In a motor's holding brake, this plate is pushed by springs onto a friction disc and drawn back by a magnet.

Needed: 3,000 a year, one for each brake. All positions are from the shaft's axis.

- Magnet poles: rings of 28.6 to 34.4 mm and 42.6 to 53.3 mm diameter, 0.12 mm from the bare plate when the brake is shut. They send 3.1e-4 Wb through the plate at pull-in.
- Nine springs on R24.2, every 40° from 0°, press with 195 N in all.
- The disc rubs between 38 and 43 mm diameter and puts up to 1.4 N·m into the plate.
- Three fixed posts, 4.2 mm across, at R24.2, at 60°, 180° and 300°, may take that torque.
- Two 1 mm leads pass at R25.8, −20°.
- A 26.8 mm shaft turns inside; the room is 54 mm across.
- It must let go at once when current stops.

The plate is part of the magnet's circuit, so it is mild steel S235. Flux crosses it outward past the inner pole: at 2.8 mm thick the section is π × 34.4 × 2.8 = 303 mm², and 3.1e-4 Wb makes about 1.0 T, well short of saturation.

The shape is flat, so it is laser-cut; a die for steel this thick would not pay at 3,000 a year. Both faces are then ground, because the thickness comes straight off the 0.12 mm stroke.

Three forks, 4.5 mm wide and open at the rim, slide on the posts. Each takes 1.4 N·m / 24.2 mm / 3 = 19 N. A 3.4 mm notch clears the leads. The outside is 53.6 mm, 0.2 mm free in the room, and the bore is 28 mm.

Electroless nickel, 8 µm thick and not magnetic, stops rust and keeps the plate from sticking to the poles. On the two faces it takes 0.016 mm, which leaves a stroke of 0.10 mm.

The model, in OpenSCAD:

```openscad
// Brake armature.

$fn = 192;

BRAKE_BORE = 28;
ARMATURE_T = 2.8;
BRAKE_PLATE_D = 53.6;
SPACER_D = 4.2;
SPACER_PLAY = 0.3;
SPRINGS = 9;
BRAKE_R = 24.2;  // circle of the springs and of the posts, here called spacers
SPRING_ANGLES = [for (k = [0 : SPRINGS - 1]) 360 / SPRINGS * k];
SPACER_ANGLES = [for (k = [1 : 3 : SPRINGS - 1]) SPRING_ANGLES[k] + 180 / SPRINGS];
LEAD_SLOT_ANGLE = -180 / SPRINGS;  // where the leads pass
LEAD_SLOT_W = 3.4;
LEAD_NOTCH_R = 24.8;

// Radial slot of width w, its end arcs centred at radii r and r + length.
module radial_slot(r, length, w, angle) {
    rotate(angle)
        hull()
            for (x = [r, r + length])
                translate([x, 0])
                    circle(d = w);
}

// Opens a brake plate's rim for the coil's leads.
module lead_notch() {
    radial_slot(LEAD_NOTCH_R, 2 * LEAD_SLOT_W, LEAD_SLOT_W, LEAD_SLOT_ANGLE);
}

module armature() {
    linear_extrude(height = ARMATURE_T)
        difference() {
            circle(d = BRAKE_PLATE_D);
            circle(d = BRAKE_BORE);
            lead_notch();
            for (angle = SPACER_ANGLES)  // forks on the spacers take the torque
                radial_slot(BRAKE_R, SPACER_D, SPACER_D + SPACER_PLAY, angle);
        }
}

armature();
```
